A hobbing machine's cutter arbor has a Morse 5 shank that must be pulled firmly into the spindle and stay there under chatter. Design the bar that does it from the rear.

Zero is the spindle's rear face, forward positive. The spindle's through bore is 22 mm. The arbor's tail lies at 497.5 and has an M20 hole with 40 mm of full thread. At the rear a standard M20 nut, 18 mm high, bears on a 3 mm washer against the spindle. Nothing limits the length behind it.

Fitters tighten the nut with up to 120 N m. The bar turns with the spindle at up to about 130 rpm, and gets oily. It comes out whenever the arbor is changed. Thirty are needed each year.

A torque of 120 N m on an M20 nut pulls with roughly 120 / (0.2 × 0.02) = 30 kN. On the thread's 245 mm² that is 122 MPa. 42CrMo4 leaves plenty in hand and stands up to repeated tightening.

The bar is 20 mm in diameter throughout, which passes the 22 mm bore with 1 mm all round. So it can be bright bar, cut to length and threaded M20 for 45 mm in front and 65 mm behind, with no turning between the threads.

It is 575.5 mm long. In front it should enter the arbor by 32 mm, 1.6 diameters, which is 8 mm short of the end of the thread. Behind, 46 mm then stands out, enough for washer and nut with 25 mm over. Nothing stops the bar at 32 mm, but screwed in the full 40 mm, it still leaves 38 mm behind, 17 mm more than washer and nut take.

About 500 mm of bar is in tension and stretches some 0.2 mm at full pull. That spring keeps the taper tight if the joint settles. Chamfers of 2 mm help each end to start.

A plain round bar, once oily, can turn with the nut, and a fitter cannot be sure of screwing it out of the arbor. So two flats, 14 mm across, are milled on the last 15 mm, to hold it by with a spanner. They set the length at the rear: a bar 20 mm shorter has only 5 mm behind the nut, too little for a spanner, and screwed right in it is 3 mm too short for the nut itself. This one's flats lie clear behind the nut even then, by 2 mm. The 65 mm of thread there begins 19 mm inside the spindle, so the nut comes home on its washer.

The part in CadQuery (millimetres):

```python
"""Drawbar. Threaded M20 at both ends, 45 long in front and 65 at the rear, where two flats take a spanner.

z = 0 is the bar's rear end, 46 behind the spindle's rear face, and +z points forward.
The places below count from another zero, from which the spindle's rear face lies at -722.
"""

import cadquery as cq

NOSE_AT = -95
FLYWHEEL_Y = (-698, -633)
MT5_LONG = 129.5
DRAWBAR_D = 20
FLATS = (14, 15)  # for a spanner, behind the nut: across, long

SPINDLE_END = FLYWHEEL_Y[0] - 24
ARBOR_TAIL = NOSE_AT - MT5_LONG
DRAWBAR_Y = (SPINDLE_END - 46, ARBOR_TAIL + 32)
outside = DRAWBAR_D
long = DRAWBAR_Y[1] - DRAWBAR_Y[0]
edge = 2

result = (
    cq.Workplane("XY")
    .circle(outside / 2)
    .extrude(long)
    .faces("<Z or >Z")
    .edges()
    .chamfer(edge)
    .cut(
        cq.Workplane("XY")
        .pushPoints([(0, -FLATS[0]), (0, FLATS[0])])
        .rect(2 * outside, FLATS[0])
        .extrude(FLATS[1])
    )
)
```
